Cabinet doors hold a 4 mm polycarbonate window, and its two long edges need clamping against the door's sheet from inside. The opening is 900 mm high. Beside it, the free strip between the opening's edge and a welded inner frame is 14.6 mm wide at the tighter side, and the pane laps the sheet there by 13.5 mm. M4 studs stand in the sheet 6.5 mm in from the pane's edge, at mid-height and at 200 and 400 mm above and below it. They reach 14.1 mm out of the sheet and pass through open notches in the pane. Each gets a 5 mm high locknut at 0.8 N m, and the pane must still be free to grow. Two doors a cabinet make 160 pieces a year.

A washer at each stud would press on little but the notch's edges, so a continuous strip carries the clamping past the notch and holds the pane's edge between the studs. Each nut pulls with about 0.8/(0.2·0.004) = 1 kN.

The width follows from the space: 13 mm covers the lap without showing in the window and still passes the inner frame. The length is the opening's 900 mm, which leaves 50 mm beyond the last studs.

I take 3.04 mm DC01 steel. It does not press evenly between studs 200 mm apart: 1 kN a stud, spread as 5 N/mm, would bow it by 3.3 mm. So it clamps only within about 20 mm of each stud, and between them it just keeps the pane's edge from lifting. There a push of 100 N midway bends it by about 0.7 mm; a 1.9 mm strip would give 2.7 mm. Pane, strip and nut together are 12 mm high, so the stud's 14.1 mm suffices.

Five 4.5 mm holes fit the studs, and the corners are rounded by 2 mm so that they do not dig into the polycarbonate. The strip is laser-cut and powder-coated. It is symmetrical, so it fits either edge of either door.

The part in build123d (millimetres):

```python
"""Glazing bead, drawn lying flat: X across it, Y its height above the ground when fitted, Z its thickness."""

from build123d import *

HEAVY = 3.04
CLEAR = {3: 3.4, 4: 4.5, 5: 5.5, 6: 6.6, 8: 9}
WAYS = {"+x": (1, 0, 0), "-x": (-1, 0, 0), "+y": (0, 1, 0), "-y": (0, -1, 0), "+z": (0, 0, 1), "-z": (0, 0, -1)}
ORIGIN = [(0, 0)]
CUT = Mode.SUBTRACT


def grid(us, vs):
    return [(u, v) for u in us for v in vs]


def on(way, level, points=ORIGIN):
    """Places on the face that looks this way; the points are the other two coordinates, in the order x, y, z."""
    k = "xyz".index(way[1])
    return [Location(Plane((*p[:k], level, *p[k:]), x_dir=(0, 1, 0) if k == 0 else (1, 0, 0), z_dir=WAYS[way])) for p in points]


def raised(places, by):
    return [at * Pos(0, 0, by) for at in places]


def boss(places, d, height, mode=Mode.ADD):
    """A cylinder that stands on each place, or hangs under it if the height is negative."""
    with Locations(*raised(places, height / 2)):
        Cylinder(d / 2, abs(height), mode=mode)


def pierced(places, d, depth):
    """Holes that the laser or printer leaves, or that a bought part comes with."""
    boss(raised(places, 0.3), d, -depth - 0.3, CUT)


DOOR_WINDOW_Z = (1025, 1925)
BEAD = 13
BEAD_STUDS = [sum(DOOR_WINDOW_Z) / 2 + 200 * k for k in range(-2, 3)]

with BuildPart() as bead:
    with BuildSketch():
        with Locations((0, sum(DOOR_WINDOW_Z) / 2)):
            RectangleRounded(BEAD, DOOR_WINDOW_Z[1] - DOOR_WINDOW_Z[0], 2)
    extrude(amount=HEAVY)
    pierced(on("+z", HEAVY, grid([0], BEAD_STUDS)), CLEAR[4], HEAVY)

result = bead.part
```
